A calf wrap carries a small winch behind the left leg. This is its upper panel, which keeps the winch from being pulled down. Heights are above the ankle joint; angles run from the middle of the back toward the leg's outer side.

- The leg's radius is 63 mm at 297 mm and 49 mm at 401 mm. A 3 mm lining lies between leg and panel.
- The lower panel ends at 299.7 mm. Its top edge is open from about -46 to -112 degrees, and the opening must carry on upward into this panel.
- The knee needs the room above 410 mm.
- The winch's plate is sewn on at the back, within 25 degrees of the middle.
- The wrap must open at the front, at 180 degrees.
- Downward pull: 440 N at worst, which can put 500 N round the panel.
- Sweat and daily wear; 10 a year.

The panel has to wedge on the narrowing leg above the calf's swell, so I make it a cone: 68 mm outside radius at its lower edge, narrowing upward by 8 degrees. A cone also unrolls, so one flat piece of 1.5 mm fabric can be laser cut without darts.

It stands from 300 to 400 mm, edge to edge with the lower panel and short of the knee. It covers 354 degrees, and the 6 degrees left open at the front are about 7 mm at the lower edge.

The window starts at the lower edge, over the opening below, and rises to 346 mm with 4 mm corners. Above it 54 mm of cloth remain, so the worst pull is 500 / 54 = 9.3 N for each millimetre of height. That strip is the one to watch in wear.

The part in CadQuery (millimetres):

```python
"""Left upper band."""

import math
import cadquery as cq

LEFT = -1  # also the sign of x on that leg's outer side
CALF_Z = 300
CALF_R = 68
UPPER = (CALF_Z, CALF_R, -8)
CLOTH = 1.5
WRAP_TOP = 400
WRAP_SPAN = (-177, 177)
BAND_WINDOW = [(-40, 290), (-58, 314), (-62, 344), (-100, 346), (-114, 290)]


def sind(angle):
    return math.sin(math.radians(angle))


def cosd(angle):
    return math.cos(math.radians(angle))


def tand(angle):
    return math.tan(math.radians(angle))


def tier_radius(tier, z):
    """The wrap's outer radius at a height."""
    z0, r0, slope = tier
    return r0 + (z - z0) * tand(slope)


def stencil(tier, corners, side):
    """An outline on the wrap, drawn out from its axis."""
    middle = side * (min(a for a, _ in corners) + max(a for a, _ in corners)) / 2
    plane = cq.Plane((0, 0, 0), (cosd(middle), sind(middle), 0), (sind(middle), -cosd(middle), 0))
    points = [(tier_radius(tier, z) * sind(side * a - middle), z) for a, z in corners]
    shape = cq.Sketch().polygon(points + points[:1]).vertices().fillet(4)
    return cq.Workplane(plane).placeSketch(shape).extrude(2 * CALF_R)


def panel(thick, tier, span, heights, side, window):
    """A cloth panel, thickened inwards from the conical bore of a ring around it."""
    bottom, top = heights
    start = min(side * a for a in span)
    ring = (
        cq.Workplane("XZ")
        .polyline([
            (tier_radius(tier, bottom), bottom),
            (CALF_R + 10, bottom),
            (CALF_R + 10, top),
            (tier_radius(tier, top), top),
        ])
        .close()
        .revolve(span[1] - span[0], (0, 0, 0), (0, 1, 0))
        .rotate((0, 0, 0), (0, 0, 1), start - 90)
        .cut(stencil(tier, window, side))
    )
    return cq.Workplane(obj=ring.faces("%CONE").val().thicken(thick))


side = LEFT

result = panel(CLOTH, UPPER, WRAP_SPAN, (CALF_Z, WRAP_TOP), side, BAND_WINDOW)
```
